- Guides 12.65 mm wide data tape round a corner, and keeps its edges at a constant height.
- Turns on two ball bearings, 4 x 9 x 4, one flush with each end. Inner rings measure 5.7 outside. A spring pushes the upper inner ring down; the lower one rests on a collar.
- Datum: the collar's face, z 0. The tape's middle runs at z 6.95, its inner face 6.0 mm from the axis.
- Fixed guide walls stand 7.6 mm from the axis, below z −0.45 and above z 14.35.
- Tape speed up to 5 m/s with quick reversals, tension 0.7 N. The tape may float by 0.3 mm at most.
- Clean running: no burrs, no shed particles.
- Each drive has two, so 20,000 a year.

At 5 m/s on a 6 mm radius the roller turns at 8,000 rpm, and the tape alone has to start and stop it. Low inertia and true running come first, so I turn it from 6061-T6 aluminium, a third of steel's weight.

The running face is 12 across. Lips 0.5 thick stand 0.8 above it at both ends. Between them lie 12.9 mm, so the tape floats by 0.25. Over the lips the roller measures 13.6, which stays inside the guide walls, and its height of 13.9 puts the tape's middle at 6.95.

Each end has a seat of 8.99, 4 deep, for a light press on the 9 mm bearings. Between the seats the bore narrows to 8. The two shoulders stop the outer rings but stay well clear of the inner ones, so the spring's force passes through both bearings and takes up their play. The wall is 1.5 at the seats.

The part in FreeCAD (millimetres):

```python
"""Roller."""

import FreeCAD as App
import Part
from FreeCAD import Vector

ROLLER_R = 6
ROLLER_FLANGE = 6.8
ROLLER_H = 13.9
ROLLER_LIP = 0.5
BEARING_W = 4
BEARING_SEAT = 8.99
ROLLER_BORE = 8

bottom_flange = Part.makeCylinder(ROLLER_FLANGE, ROLLER_LIP)
body = Part.makeCylinder(ROLLER_R, ROLLER_H - 2 * ROLLER_LIP, Vector(0, 0, ROLLER_LIP))
top_flange = Part.makeCylinder(ROLLER_FLANGE, ROLLER_LIP, Vector(0, 0, ROLLER_H - ROLLER_LIP))
roller = bottom_flange.fuse(body).fuse(top_flange)

# Bore with a bearing seat at each end
roller = roller.cut(Part.makeCylinder(ROLLER_BORE / 2, ROLLER_H))
for z in (0, ROLLER_H - BEARING_W):
    roller = roller.cut(Part.makeCylinder(BEARING_SEAT / 2, BEARING_W, Vector(0, 0, z)))

result = roller.removeSplitter()
Part.show(result)
```
